- Closes bow, belly and stern of a tracked vehicle's watertight hull, between two side plates whose inner faces are 357.3 mm apart.
- Datum: ground under the front axle, x right, y forward, z up.
- The outside follows the side plates' edge through (y, z) = (125, 419.4), (125, 150), (45, 46), (-680, 46), (-712, 72), (-712, 148), (-647, 310).
- Bow camera: body 50, four M4 screws on a 64 circle, centre x 0, z 250.
- Cable connector on the sloping stern: body 27, four M4 on a 45 circle, centre x -68, z 250. A welded bar behind takes its 1.4 kN pull.
- Two M8 track-tensioning screws pass the upright stern at x ±170.7, z 113.5. Each head presses forward with about 1.4 kN.
- Four posts stand inside on M5 screws from below, at (x, y) = (±155, -250), (-30, -605), (60, -605).
- Wet floors and wash-down. Five a year.

The profile has seven corner points, so one sheet with five folds makes bow, belly and stern. Three separate sheets would add two cross welds that must stay watertight.

I take 5052-H32, 3.04 mm thick, because it folds and welds well and stands water without steel's rust. It is laser-cut flat with all its holes, then folded to an inside radius of 4 mm, more than its thickness, so the bends don't crack. The shortest leg between two folds is 41 mm.

The sheet is 357.3 wide and fits between the side plates, flush with their edges, so the long seams can be welded from outside.

The tensioning screws lie only 8 mm from the side plates. Their 1.4 kN goes almost straight into the welded edge instead of bending the stern. But each 9 mm hole ends 3.4 mm from the seam, and the 14 mm bonded seal under the screw's head only 0.9 mm from it, so a raised weld bead would tilt the seal and let water in. So at both screws I have the bead ground flush with the stern over a length of 30 mm, and the hole then cleared to 9 mm again, before the screws go in. Grinding leaves only the weld inside the joint, so I ask for at least 2 mm of depth there: 30 x 2 mm carries the 1.4 kN at 23 MPa, and 5052 softened by welding yields in shear at 37 or more.

Holes are plain clearance: 50.6 for the camera, 28 for the connector, 9 for the M8 screws, 5.5 and 4.5 for the small ones. The sheet is too thin for good threads, so those belong in the pieces behind it.

CAD program (CadQuery, mm):

```python
"""Floor. Bow, belly and stern in one folded sheet."""

import math
import cadquery as cq

CLEARANCE = {3: 3.4, 4: 4.5, 5: 5.5, 6: 6.6, 8: 9.0, 10: 11.0}
BELT_PITCH = 20
BELT_CORD = 2.16
BELT_BACK = 4.8
CLEAT_HIGH = 9
REAR_TEETH = 32
REAR_R = REAR_TEETH * BELT_PITCH / math.tau - BELT_CORD
TREAD = BELT_BACK + CLEAT_HIGH
REAR_Z = REAR_R + TREAD
HULL_X, SIDE_T, FLOOR_T, FLOOR_BEND = 185, 6.35, 3.04, 4
INNER_X = HULL_X - SIDE_T
BELLY_Z = 46
SILL_Z = 310
NOSE_Y = 125
TAIL_Y = -712
DECK_PLATE_T = 9.53
DECK_PLATE_TOP = 431
TUB_TOP = DECK_PLATE_TOP - DECK_PLATE_T
TUB_RIM = TUB_TOP - 2.1  # the deck plate lies on the bulkheads, and a foam seal fills the gap over the walls
TUB = [(NOSE_Y, TUB_RIM), (NOSE_Y, 150), (45, BELLY_Z), (-680, BELLY_Z), (TAIL_Y, 72), (TAIL_Y, 148), (-647, SILL_Z)]  # bow, belly and stern, as (y, z)
INLET_X = -68
INLET_Z = 250
INLET_CIRCLE = 45
INLET_HOLE = 28
CAMERA_Z = 250
CAMERA_D = 50
CAMERA_CIRCLE = 64
NUT_PLATE_T = 15.88
PULL_SCREWS = [(side * (INNER_X - NUT_PLATE_T / 2), REAR_Z) for side in (-1, 1)]  # as (x, z)
TRAY_POSTS = [(-155, -250), (155, -250), (-30, -605), (60, -605)]


def beside(points, distance):
    """The open line that runs at a distance to the left of this one."""
    ways = [(cq.Vector(*b) - cq.Vector(*a)).normalized() for a, b in zip(points, points[1:])]
    lefts = [cq.Vector(-w.y, w.x) for w in ways]
    return [
        (cq.Vector(*p) + (a + b) * (distance / (1 + a.dot(b)))).toTuple()[:2]
        for p, a, b in zip(points, lefts[:1] + lefts, lefts + lefts[-1:])
    ]


STERN = (cq.Vector(0, *TUB[-1]) - cq.Vector(0, *TUB[-2])).normalized()
INLET = cq.Plane(
    origin=cq.Vector(INLET_X, *TUB[-2]) + STERN * ((INLET_Z - TUB[-2][1]) / STERN.z),
    xDir=(1, 0, 0),
    normal=(0, -STERN.z, STERN.y),
)

outside = TUB[::-1]
inside = beside(outside, FLOOR_T)

floor = (
    cq.Workplane("YZ")
    .workplane(offset=-INNER_X)
    .polyline(outside + inside[::-1])
    .close()
    .extrude(2 * INNER_X)
)
for line, radius in ((outside, FLOOR_BEND + FLOOR_T), (inside, FLOOR_BEND)):
    folds = [floor.edges(cq.selectors.NearestToPointSelector((0, *p))).val() for p in line[1:-1]]
    floor = floor.newObject(folds).fillet(radius)

# tray posts
floor = (
    floor.copyWorkplane(cq.Workplane("XY", origin=(0, 0, BELLY_Z + FLOOR_T)))
    .pushPoints(TRAY_POSTS)
    .hole(CLEARANCE[5], FLOOR_T)
)

# inlet
floor = (
    floor.copyWorkplane(cq.Workplane(INLET))
    .pushPoints([(0, 0)])
    .hole(INLET_HOLE, FLOOR_T)
    .polarArray(INLET_CIRCLE / 2, 45, 360, 4)
    .hole(CLEARANCE[4], FLOOR_T)
)

# the side seams are ground flush here for the screws' seals, and the holes cleared after welding
floor = (
    floor.copyWorkplane(cq.Workplane("XZ", origin=(0, TAIL_Y, 0)))
    .pushPoints(PULL_SCREWS)
    .hole(CLEARANCE[8], FLOOR_T)
)

# bow camera
floor = (
    floor.copyWorkplane(cq.Workplane("ZX", origin=(0, NOSE_Y, CAMERA_Z)))
    .pushPoints([(0, 0)])
    .hole(CAMERA_D + 0.6, FLOOR_T)
    .polarArray(CAMERA_CIRCLE / 2, 45, 360, 4)
    .hole(CLEARANCE[4], FLOOR_T)
)

result = floor
```
